Design a spindle shaft; all positions run back from its mouth. The mouth takes ER32 collets to ISO 15488 (32 mm, 8 degrees a side) and an M40 x 1.5 nut that needs 16 mm of thread. A 41 mm spanner holds the shaft behind the nut. A ring with a 45 mm bore ends at 51, against a shoulder. A lip seal runs on 48 mm from 75 to 83. Two 40 mm bearings, a spacer and a thrust ring fill 84 to 173, clamped from behind by an M35 x 1.5 nut 12 mm long. A pulley with a 22 mm bore and a 6 mm key sits from 186 to 208. At the mouth act 400 N sideways and 800 N rearwards; torque is 5 N m at 2,000 rpm. Run-out in the seat may be 0.015 mm. Collets and seal must not wear it. The yearly need is 200.

Wear and run-out settle the material and its treatment. I turn 42CrMo4, nitride it, then grind the cone, ring seat, seal track, bearing journal and pulley seat. Nitriding hardens the surface with little distortion, so little grinding stock is needed; the threads are masked.

The diameters step down towards the tail, so everything behind the 48 mm collar slides on from the rear. The collar's rear face, at 84, takes the thrust. Bending there is 400 x 0.084 = 34 N m, under 6 MPa in the 39.4 mm undercut.

The 40 mm journal ends at 172, 1 mm inside the thrust ring, so the lock nut presses on the ring and not on the shaft. Behind the cone, a 22 mm bore runs to 60 mm deep for long tool shanks. Two flats, 41 mm across, are milled on the 45 mm body just behind the nose. Undercuts at the ground shoulders let the wheel run out.

CAD program (build123d, mm):

```python
"""Spindle shaft."""

from math import radians, tan
from build123d import *

SLIP = 0.03
SNUG = 0.01
EDGE, LEAD_IN = 0.5, 1.5  # chamfer, and its length where a seal or bearing passes
RELIEF_W = 3
RELIEF_DEEP = 1.2
MOUTH_Y = -98
BELT_W = 20
PULLEY_L = BELT_W + 2
KEYS = {16: (5, 3, 2.3), 22: (6, 3.5, 2.8)}  # DIN 6885: width, depth in shaft, depth in hub
KEY_L = 18
BEARING, LOCK_NUT, SEAL = (40, 68, 15), (35, 52, 12), (48, 62, 8)
BEARING_Y = -14
SPACER_L = 54
THRUST_T = 5
SPACER_Y = BEARING_Y + BEARING[2]
REAR_Y = SPACER_Y + SPACER_L
THRUST_Y = REAR_Y + BEARING[2]
LOCK_Y = THRUST_Y + THRUST_T
CAP_T = 11
BOSS_L = 27
CAP_Y = BEARING_Y - CAP_T - BOSS_L
RING_L = 11.5
RING_GAP = 0.5
TONGUE_L = 5.5
RING_Y = CAP_Y - RING_GAP - RING_L
ER_D, ER_ANGLE, NOSE_D, NOSE_L = 32, 8, 40, 16
BODY_D = 45
FLATS = 41
FLAT_L = 9
TOOL_BORE, TOOL_DEEP, SEAT_D, PULLEY_Y, UNDERCUT_W, UNDERCUT_DEEP = 22, 60, 22, 88, 2, 0.3
BODY_AT = NOSE_L + RELIEF_W
RING_AT, COLLAR_AT, LOCK_AT, SEAT_AT = (y - MOUTH_Y for y in (RING_Y + RING_L + TONGUE_L, BEARING_Y, LOCK_Y - 1, PULLEY_Y))
SHAFT_L, KEY_AT = SEAT_AT + PULLEY_L, SEAT_AT + PULLEY_L / 2


def section(points):
    """Half section of a turned piece, from (radius, z)."""
    return Face(Wire.make_polygon([(r, 0, z) for r, z in points]))


def shaft_profile(stock=0, allowance=0):
    """The shaft's outside from nose to tail, with grinding stock on the seats and an allowance off the threads."""
    nose, lock = (NOSE_D - allowance) / 2, (LOCK_NUT[0] - allowance) / 2
    body, collar, journal, seat = (d / 2 + stock for d in (BODY_D - SLIP, SEAL[0], BEARING[0], SEAT_D - SNUG))  # the journal is js3
    return [(nose - RELIEF_DEEP, 0), (nose, RELIEF_DEEP), (nose, BODY_AT), (body - EDGE, BODY_AT), (body, BODY_AT + 1),
            (body, RING_AT), (SEAL[0] / 2 - EDGE, RING_AT), (collar, RING_AT + LEAD_IN * (1 + stock / EDGE)), (collar, COLLAR_AT + stock),
            (journal, COLLAR_AT + stock), (journal, LOCK_AT - 1), (journal - EDGE, LOCK_AT), (lock, LOCK_AT), (lock, SEAT_AT - RELIEF_DEEP),
            (lock - RELIEF_DEEP, SEAT_AT), (seat, SEAT_AT), (seat, SHAFT_L - 1), (seat - 1, SHAFT_L)]


SHAFT_GROOVES = [(NOSE_D / 2 - RELIEF_DEEP, NOSE_L, RELIEF_W), (BODY_D / 2 - UNDERCUT_DEEP, RING_AT - UNDERCUT_W, UNDERCUT_W),
                 (BEARING[0] / 2 - UNDERCUT_DEEP, COLLAR_AT, UNDERCUT_W), (LOCK_NUT[0] / 2 - RELIEF_DEEP, LOCK_AT, RELIEF_W),
                 (SEAT_D / 2 - UNDERCUT_DEEP, SEAT_AT, UNDERCUT_W)]
ER_CONE = [(ER_D / 2, 0), (TOOL_BORE / 2, (ER_D - TOOL_BORE) / 2 / tan(radians(ER_ANGLE)))]

key_w, key_deep, _ = KEYS[SEAT_D]
with BuildPart() as shaft:
    revolve(section(shaft_profile() + [(0, SHAFT_L), (0, TOOL_DEEP), (TOOL_BORE / 2, TOOL_DEEP)] + ER_CONE[::-1]), Axis.Z)
    for r, z, width in SHAFT_GROOVES:
        revolve(section([(r, z), (BODY_D, z), (BODY_D, z + width), (r, z + width)]), Axis.Z, mode=Mode.SUBTRACT)
    with PolarLocations(FLATS / 2, 2):
        Box(BODY_D, BODY_D, BODY_AT + FLAT_L, align=(Align.MIN, Align.CENTER, Align.MIN), mode=Mode.SUBTRACT)
    with BuildSketch(Plane.YZ.offset(SEAT_D / 2 - key_deep)):
        with Locations((0, KEY_AT)):
            SlotOverall(KEY_L, key_w, rotation=90)
    extrude(amount=key_w, mode=Mode.SUBTRACT)

result = shaft.part
```
